- A 3 mm sensor lead runs along the underside of a forklift fork, in a groove 5 wide. This part keeps it in and protects it.
- Datum: the fork's heel and centre line; distances run level toward the tip.
- The groove lies in the floor of a recess 30.5 wide and 3.2 deep. The floor is level to 550 mm, then rises 25 mm by 950 mm, where another cover begins.
- M4 threads at 30, 208, 386, 564, 742 and 920 mm, in turn 8 mm to one side and 8 mm to the other, square to the floor.
- Pallet boards rub along the underside, which must stay free of anything that sticks out.
- The lead must be replaceable on site.
- Quantity: 400 a year.

One strip covers the lead from the heel to the next cover, so there is no joint on the way where a board could lift an end. It is cut by laser from 3 mm S235, 30 wide, and bent once by 3.6° at 550 mm to follow the taper. The level part is 548 long, the sloping part 401.

It carries no load, so mild steel is enough. At 3 mm it sits 0.2 mm below the blade's surface and still takes the countersunk M4 heads, whose cone is 2.3 mm deep.

The six holes follow the threads, to left and right in turn. This holds both edges down with one row's worth of screws, and the holes stay clear of the groove by about 3 mm. With the six screws out, the strip drops off and the groove lies open.

The part in FreeCAD (millimetres):

```python
"""Groove cover."""

import math
import FreeCAD as App
import Part
from FreeCAD import Vector

FORK_T = 40
FORK_L = 1070
TIP_T = 15
TIP_L = 120
TAPER_L = 520
STRIP_T = 3
REBATE = 3.2
STRIP_W = 30
REBATE_FLOOR = [(0, REBATE - FORK_T), (TAPER_L - FORK_L, REBATE - FORK_T), (TIP_L - FORK_L, REBATE - TIP_T)]
STRIP_HOLES = [(8 * (-1) ** k, -30 - 178 * k) for k in range(6)]
X = Vector(1, 0, 0)
CLEAR = {3: 3.4, 4: 4.5}  # ISO 273 holes


def corner(a, b, c, r):
    """Start, middle, end and centre of the arc that rounds the corner b."""
    p, q = (a - b).normalize(), (c - b).normalize()
    half, inward = math.acos(p.dot(q)) / 2, (p + q).normalize()
    centre = b + inward * (r / math.sin(half))
    return b + p * (r / math.tan(half)), centre - inward * r, b + q * (r / math.tan(half)), centre


def countersink(d, start, way, depth):
    """The hole for an ISO 10642 screw, whose head lies 0.1 under the face."""
    across = 2.24 * d + 0.2
    return [
        Part.makeCylinder(CLEAR[d] / 2, depth, start, way),
        Part.makeCone(across / 2, 0, across / 2, start, way),
    ]


def under_fork(x, y, out=0):
    """A place on the floor of the blade's rebate, or so far out from it, and the way out."""
    a, b = next((Vector(x, *p), Vector(x, *q)) for p, q in zip(REBATE_FLOOR, REBATE_FLOOR[1:]) if y >= q[0])
    way = X.cross(b - a).normalize()
    return a + (b - a) * ((y - a.y) / (b.y - a.y)) + way * out, way


def make_groove_cover():
    """Follows the blade's taper. Origin in the heel, level with the blade's upper face; the tip lies toward -y"""
    side = -STRIP_W / 2
    heel_y, tip_y = REBATE_FLOOR[0][0] - 2, REBATE_FLOOR[2][0]
    heel, heel_out = [under_fork(side, heel_y, out)[0] for out in (0, STRIP_T)]
    tip, tip_out = [under_fork(side, tip_y, out)[0] for out in (0, STRIP_T)]

    # the bend's inside radius is STRIP_T * 10, on the blade's side
    radius = STRIP_T * 10
    *near, centre = corner(heel, Vector(side, *REBATE_FLOOR[1]), tip, radius)
    far = [centre + (p - centre) * ((radius + STRIP_T) / radius) for p in near]

    profile = Part.Wire([
        Part.LineSegment(heel, near[0]).toShape(),
        Part.Arc(*near).toShape(),
        Part.LineSegment(near[2], tip).toShape(),
        Part.LineSegment(tip, tip_out).toShape(),
        Part.LineSegment(tip_out, far[2]).toShape(),
        Part.Arc(far[2], far[1], far[0]).toShape(),
        Part.LineSegment(far[0], heel_out).toShape(),
        Part.LineSegment(heel_out, heel).toShape(),
    ])
    cover = Part.Face(profile).extrude(X * STRIP_W)

    for hole in STRIP_HOLES:
        spot, way = under_fork(*hole, STRIP_T)
        for piece in countersink(4, spot, way * -1, STRIP_T):
            cover = cover.cut(piece)
    return cover


result = make_groove_cover()
Part.show(result)
```
